Behind an 86 × 86 mm steel cover with 5 mm corners sits this frame, which holds the cover 2.6 mm off the wall and clips it to a support plate. The plate lies on the wall, 81 × 77 mm, corners 12 mm, 1.52 mm thick. It has four tabs, 6 mm wide, at x = ±14.5 mm from the centre; their tips are at y = ±38.5 mm, with the underside 1.05 mm off the wall. Screw heads in front of the plate reach x = ±34.6 mm. A fitter pushes the front on by hand and levers it off from below with a screwdriver, at 20 to 50 N, several times in its life. The moulding tool opens front to back only. Dry rooms, 100,000 a year.

Repeated clipping asks for a tough plastic, so the frame is moulded in flame-retardant polycarbonate. A pocket takes the support plate with 0.15 mm of play all round, and ledges at the left and right rest on its front.

Each tab meets a barb 0.6 mm high on a sprung bar. The bar is 24 mm long, 1.2 mm thick and 2.3 mm high, slotted free of the rim and 0.3 mm clear of the cover. It must give 0.45 mm: 4.8 N at 1.1 % strain. With 45° barbs and a friction of 0.3, all four take about 36 N.

The window is open in front of the barbs and the pocket behind them, so both mould halves reach them without slides. Two notches in the lower edge, 7 mm wide and 1.2 mm high, take the screwdriver.

The model, in FreeCAD:

```python
"""Frame."""

import FreeCAD as App
import Part
from FreeCAD import Vector

PLAY = 0.15
CLEAR = 0.3
PLATE = 86
PLATE_R = 5
PITCH_X = 29
FRAME_T = 2.6
WINDOW_W, WINDOW_R, PRY, PRY_PITCH = 73, 9, (7, 3, 1.2), 66  # two notches in the lower edge take a screwdriver
CLIP_L, CLIP_T, CLIP_SLOT, BARB_L, BARB_H = 24, 1.2, 1, 5, 0.6  # sprung bars with a barb of 45 degrees each way
SUPPORT_W = 81
SUPPORT_L = 77
SUPPORT_R = 12
SUPPORT_T = 1.52
BARB_PITCH = SUPPORT_L + 2 * PLAY
BARBS = [(x * PITCH_X / 2, y * BARB_PITCH / 2) for y in (-1, 1) for x in (-1, 1)]
PRIES = [(x * PRY_PITCH / 2, (PRY[1] - PLATE) / 2) for x in (-1, 1)]


def centred_box(width, length, height, x=0, y=0, z=0):
    return Part.makeBox(width, length, height, Vector(x - width / 2, y - length / 2, z))


def rounded_plate(width, length, radius, thickness):
    plate = centred_box(width, length, thickness)
    uprights = [e for e in plate.Edges if e.BoundBox.ZLength > thickness / 2]
    return plate.makeFillet(radius, uprights)


def slot(length, width, height, x, y):
    r = width / 2
    h = length / 2 - r
    a, b = Vector(x - h, y - r, 0), Vector(x + h, y - r, 0)
    c, d = Vector(x + h, y + r, 0), Vector(x - h, y + r, 0)
    outline = Part.Wire([
        Part.LineSegment(a, b).toShape(),
        Part.Arc(b, Vector(x + h + r, y, 0), c).toShape(),
        Part.LineSegment(c, d).toShape(),
        Part.Arc(d, Vector(x - h - r, y, 0), a).toShape(),
    ])
    return Part.Face(outline).extrude(Vector(0, 0, height))


frame = (
    rounded_plate(PLATE, PLATE, PLATE_R, FRAME_T)
    .cut(rounded_plate(WINDOW_W, SUPPORT_L + 2 * PLAY, WINDOW_R, FRAME_T))
    .cut(rounded_plate(SUPPORT_W + 2 * PLAY, SUPPORT_L + 2 * PLAY, SUPPORT_R + PLAY, SUPPORT_T))
)

# each clip bar is slotted free of the wall and stands clear of the cover
slot_y = (BARB_PITCH + 2 * CLIP_T + CLIP_SLOT) / 2
clearance_y = (BARB_PITCH + CLIP_T) / 2
for x in (-PITCH_X / 2, PITCH_X / 2):
    for side in (-1, 1):
        frame = frame.cut(slot(CLIP_L, CLIP_SLOT, FRAME_T, x, side * slot_y))
        frame = frame.cut(
            centred_box(CLIP_L, CLIP_T + CLIP_SLOT, CLEAR, x, side * clearance_y, FRAME_T - CLEAR)
        )

for x, y in BARBS:
    x0 = x - BARB_L / 2
    outline = Part.makePolygon([
        Vector(x0, y + BARB_H, BARB_H),
        Vector(x0, y, 2 * BARB_H),
        Vector(x0, y - BARB_H, BARB_H),
        Vector(x0, y, 0),
        Vector(x0, y + BARB_H, BARB_H),
    ])
    barb = Part.Face(outline).extrude(Vector(BARB_L, 0, 0))
    frame = frame.fuse(barb)

for x, y in PRIES:
    frame = frame.cut(centred_box(PRY[0], PRY[1], PRY[2], x, y))

result = frame.removeSplitter()
Part.show(result)
```
